Each bottom corner of a 200 kg machine's tube frame needs a base for a swivel caster and a levelling foot.

Datum: the caster's swivel axis; x outboard along the frame's bottom rail, y toward the machine's middle.
- Post above: 40 x 40 x 2 mm steel tube, centre at (133, -30).
- Bottom rail above: 40 mm wide, along y = -30, from the post inward.
- Caster: top plate 106 x 92 mm with 9 mm holes at (±42, ±35.5); the wheel trails by 22 mm.
- Foot: M16 stem at (130, -27), rising inside the post and turned to set the height.
- Load: 1.1 kN on one corner, on caster or foot, when the floor is uneven.
- Nothing may stand beyond the post's outer faces, x = 153 and y = -50.
- The corners are mirror images in pairs; one piece should serve all four.
- 800 a year, dry indoor use.

The piece has to join post and rail, carry the caster beside the rail, and be the nut for the foot. A flat plate does all three: S235, 210 x 100 x 10 mm, laser-cut, then drilled and tapped, welded under the frame and powder coated with it.

- Thickness: the wheel can stand 10 + 22 = 32 mm from the rail's edge. 1.1 kN there gives 35 N m; over the caster plate's 106 mm width that is about 20 MPa. The 10 mm is needed more for the threads: it gives the M16 stem five turns.
- Four M8 threads at (±42, ±35.5) take the caster's bolts from below, so no nuts are needed above.
- The M16 thread at (130, -27) opens into the hollow post, where the stem has room.
- The edges at x = 153 and y = -50 lie flush with the post.
- All holes go straight through, without countersinks, so the plate can be turned over for the mirrored corners.

CAD program (FreeCAD, mm):

```python
"""Sole plate."""

import FreeCAD as App
import Part
from FreeCAD import Vector

UP = Vector(0, 0, 1)
WIDTH = 900  # of the machine's frame, whose depth is the same
TUBE_R = 3
SOLE_T = 10
CASTER_X, CASTER_Y, CASTER_HOLES = 297, 400, (42, 35.5)
SOLE_IN = 240
FOOT_AT = 427


def both(half, middle=0):
    return (middle - half, middle + half)


def grid(x, y, z):
    """Every point of these coordinates; each is a number or several."""
    xs, ys, zs = (v if isinstance(v, (tuple, list)) else (v,) for v in (x, y, z))
    return [Vector(a, b, c) for a in xs for b in ys for c in zs]


def drill(shape, points, way, d, depth):
    """Holes from points on a face that looks along way."""
    return shape.cut([Part.makeCylinder(d / 2, depth, p, way * -1) for p in points])


def plate(x, y, z, radius):
    """A block with round upright corners."""
    block = Part.makeBox(x[1] - x[0], y[1] - y[0], z[1] - z[0], Vector(x[0], y[0], z[0]))
    upright = [e for e in block.Edges if abs(e.Vertexes[0].Z - e.Vertexes[1].Z) > 1e-6]
    return block.makeFillet(radius, upright)


part = plate((SOLE_IN - CASTER_X, WIDTH / 2 - CASTER_X), both(WIDTH / 2 - CASTER_Y), (0, SOLE_T), TUBE_R)
part = drill(part, grid(both(CASTER_HOLES[0]), both(CASTER_HOLES[1]), SOLE_T), UP, 8, SOLE_T)
part = drill(part, [Vector(FOOT_AT - CASTER_X, CASTER_Y - FOOT_AT, SOLE_T)], UP, 16, SOLE_T)

result = part
Part.show(result)
```
